- Keeps wood dust that falls past a machine's table out of the electrical cabinet below. One per machine, 300 a year.
- Datum: x forward from the back panel's inner face, y from the cabinet's middle.
- Side walls: inner faces at y ±647.7. Back and sides are welded to it.
- Table beams lie directly on top. The front one covers x 629 to 689 and closes the cabinet there.
- Console sheet: its inner face is at x 661.5 under that beam.
- Two upright walls, 2.28 mm thick, pass up through this level to reach the front beam. They start at x 578.7 and run on beyond x 661, with their inner faces at y ±490.
- Two light uprights are welded to its underside at y ±325, with their front faces at x 316.7.
- It carries only cable ties with hoses and wires.

This is a dust lid and not a floor, so I make it thin: 0.91 mm S235, laser cut and left flat. It weighs about 6 kg, where 2.28 mm sheet would weigh 15 kg. The welds along its back and sides, to the two uprights and to the front beam keep it in place; the other beams above only stop it from rising.

It is 1,295.4 mm wide, to meet both side walls, and 658.7 mm deep. The front edge ends 30 mm under the front beam, which closes the joint from above, and stays nearly 3 mm clear of the console.

That joint stays shut only if the front edge is held up between the two slots. The sheet runs on 342 mm from the light uprights, and a strip of that length, held level at its root, sags about 9 mm under its own weight. The side welds lessen this, but alone they would leave a gap through which dust falls in. So the panel is pressed up against the front beam and welded to it along the beam's rear edge, at x 629, with seven 20 mm stitches, at y 0, ±150, ±300 and ±450. They are laid from above, before the table top goes on.

Two slots, 80 mm long and 2.48 mm wide, let the upright walls through with 0.2 mm to spare. They are open at the front edge, because the walls run on past it, and let the panel drop over walls that are already standing. It is coated together with the welded cabinet.

The model, in build123d:

```python
"""Roof panel. Its underside is z = 0; x = 0 lies 338.72 in front of the back panel's inner face."""

from build123d import *

ROOF_T = 0.91
SHEET = 2.28
CABINET_L = 1300
BACK_X = -341
PEDESTAL_W = 160
RECESS_W = CABINET_L - 2 * PEDESTAL_W
FRONT_X = 250
CHEEK_LAP = 10  # the upright walls start this far behind FRONT_X
ROOF_FRONT = 320  # 30 in front of the front beam's rear edge, to which the panel is stitch welded
TENON_PLAY = 0.2
SIDES = (-1, 1)


def oblong(u, v, radius=0, mode=Mode.ADD):
    """A rectangle between pairs of limits; one number is a width about the middle. A radius rounds its corners."""
    (u0, u1), (v0, v1) = (w if isinstance(w, tuple) else (-w / 2, w / 2) for w in (u, v))
    with Locations(((u0 + u1) / 2, (v0 + v1) / 2)):
        if radius:
            RectangleRounded(u1 - u0, v1 - v0, radius, mode=mode)
        else:
            Rectangle(u1 - u0, v1 - v0, mode=mode)


with BuildPart() as roof:
    with BuildSketch():
        oblong((BACK_X + SHEET, ROOF_FRONT), CABINET_L - 2 * SHEET)
        for s in SIDES:  # slots for the upright walls
            oblong((FRONT_X - CHEEK_LAP, ROOF_FRONT), tuple(sorted((s * RECESS_W / 2, s * (RECESS_W / 2 + SHEET + TENON_PLAY)))), mode=Mode.SUBTRACT)
    extrude(amount=ROOF_T)

result = roof.part
```
